- A push key on a yacht autopilot's control box: one press changes the course by a step. Four a box, 20,000 a year.
- Heights count from the circuit board's top. The face lies from 10 to 12.5 mm, with a 14 mm hole for the key.
- Below it stands a switch: housing 12 mm square and 3.5 high, button top at 7.3. It clicks at 2.6 N after 0.3 mm.
- A rubber buffer, 8 mm across and 4 high, sits between key and button.
- A rubber seal's web has its upper side at 7.7. A cemented collar, 10.7 mm in the bore and 3.2 high, clamps the seal's bead from below; its end must butt on the key.
- A hard thumb must not pass 30 N to the switch's contact.
- It must not come out through the face. Sun and salt water reach its top.

The key is moulded in ASA, which keeps its colour in sunlight. Its 13.2 mm cap has 0.4 mm of play all round in the hole and stands 0.8 mm proud, so a finger finds it.

A flange 15.6 mm across and 1.2 thick lies 0.3 mm under the face and holds the key in. The mould parts and is gated there, so no mark shows. Below the flange a 15 mm land ends at 7.7 mm, where the seal lies and the collar butts.

The stem is 10.6 mm across with a 1 mm wall, and hollow for the buffer. Its foot ends at 4.5 mm, 1 mm above the switch's housing. The switch clicks after 0.3 mm, the buffer gives for the rest, and then the foot lands on the housing, which takes the thumb's force past the contact. The cavity ends 2 mm below the top.

The model, in OpenSCAD:

```openscad
// Course key.

$fn = 96;

LEAD_IN = 0.4;
BOX_D = 40;
WALL = 2.5;
DRAFT = 1;
CEILING = BOX_D - WALL;
COURSE_KEY_D = 13.2;
KEY_PROUD = 0.8;
KEY_WALL = 1;
KEY_FLANGE = 1.2;
KEY_FLANGE_T = 1.2;
KEY_LIFT = 0.3;
KEY_TRAVEL = 1;
BUFFER_H = 4;
KEY_STEM_D = 10.6;
KEY_COLLAR_D = 15;
KEY_COLLAR_L = 2;
BEAD_FITTED = 1.2;
POT_FRONT = 10;
BOARD_TOP = CEILING - POT_FRONT;
SWITCH_BODY = 3.5;
SWITCH_H = 7.3;
KEY_FOOT = SWITCH_BODY + KEY_TRAVEL;
WEB_TOP = KEY_FOOT + KEY_COLLAR_L + BEAD_FITTED;  // the keys' lands lie on it; the beads hang under it, so that its wet side is smooth
STEM_DRAFT = 0.6;
EDGE_R = 0.7;

// How far a drafted wall moves over this length.
function lean(length, angle = DRAFT) = length * tan(angle);

d = COURSE_KEY_D;

top = BOX_D + KEY_PROUD - BOARD_TOP;
flange = POT_FRONT - KEY_LIFT;
under = flange - KEY_FLANGE_T;

foot_r = KEY_STEM_D / 2 - lean(WEB_TOP - KEY_FOOT, STEM_DRAFT);
bore_r = KEY_STEM_D / 2 - KEY_WALL;
bore_top = SWITCH_H + BUFFER_H;

// Centre of the rounding between the drafted side and the top.
edge_z = top - EDGE_R;
edge_x = d / 2 - lean(edge_z - flange) - EDGE_R / cos(DRAFT);
edge_steps = 24;

rotate_extrude()
    polygon(concat(
        [
            // bore
            [0, bore_top],
            [bore_r - lean(bore_top - KEY_FOOT), bore_top],
            [bore_r, KEY_FOOT],
            // stem, with its lead-in
            [foot_r - LEAD_IN, KEY_FOOT],
            [foot_r + LEAD_IN * sin(STEM_DRAFT), KEY_FOOT + LEAD_IN * cos(STEM_DRAFT)],
            [KEY_STEM_D / 2, WEB_TOP],
            // collar
            [KEY_COLLAR_D / 2, WEB_TOP],
            [KEY_COLLAR_D / 2, under],
            // flange
            [d / 2 + KEY_FLANGE, under],
            [d / 2 + KEY_FLANGE, flange],
            // cap
            [d / 2, flange]
        ],
        [
            for (i = [0 : edge_steps])
                let (a = DRAFT + (90 - DRAFT) * i / edge_steps)
                    [edge_x + EDGE_R * cos(a), edge_z + EDGE_R * sin(a)]
        ],
        [[0, top]]
    ));
```
